The control desk of a travelling machine hangs on a bent steel tube below a girder. This part is the tube's upper end, where the arm bolts on.

- Tube: 88.9 mm outside, 5 mm wall, central and square to the joint.
- Above: a flat plate, 240 x 180 mm, with four M12 threads on a 150 x 100 mm rectangle about the tube's axis. The M12 x 30 screws come from below, and the threads are 15 mm deep.
- The desk's cables pass down the middle through a 60 mm hole in that plate.
- An operator may lean on the desk with 500 N, 1.2 m below the joint.
- Twelve a year. The arm comes off for transport.

Leaning on the desk gives 500 N x 1.2 m = 600 N m at the joint. At worst it acts across the 100 mm bolt spacing, with 3 kN on each screw. The screws stand 46 mm from the tube's wall, measured diagonally. A strip of the plate 90 mm wide and 15 mm thick then sees about 40 MPa, so S235 is enough.

15 mm also suits the screws: of their 30 mm, half lies in the flange and half in the thread above. It keeps the plate flat when the tube is welded on.

The outline matches the plate above, 240 x 180 mm with 12 mm corners, and is laser cut with all its holes. The screw holes are 13.5 mm. The 60 mm cable hole is smaller than the tube's 78.9 mm bore, so the tube's whole end stands on metal.

CAD program (OpenSCAD, mm):

```openscad
// Arm flange.

$fn = 96;

eps = 0.01;

clear_12 = 13.5;  // clearance hole for M12
stool_plate = [240, 180, 15];
arm_holes = [150, 100];
arm_bore = 60;
corner = 12;

module grid(step_x, step_y, count_x = 2, count_y = 2) {
    for (i = [0 : count_x - 1], j = [0 : count_y - 1])
        translate([(i - (count_x - 1) / 2) * step_x, (j - (count_y - 1) / 2) * step_y])
            children();
}

module rounded(w, h, radius) {
    offset(r = radius)
        square([w - 2 * radius, h - 2 * radius], center = true);
}

// Holes along the z axis, through a plate of thickness t.
module hole(d, t) {
    translate([0, 0, -eps])
        cylinder(d = d, h = t + 2 * eps);
}

difference() {
    linear_extrude(stool_plate.z)
        rounded(stool_plate.x, stool_plate.y, corner);

    grid(arm_holes.x, arm_holes.y)
        hole(clear_12, stool_plate.z);

    hole(arm_bore, stool_plate.z);
}
```
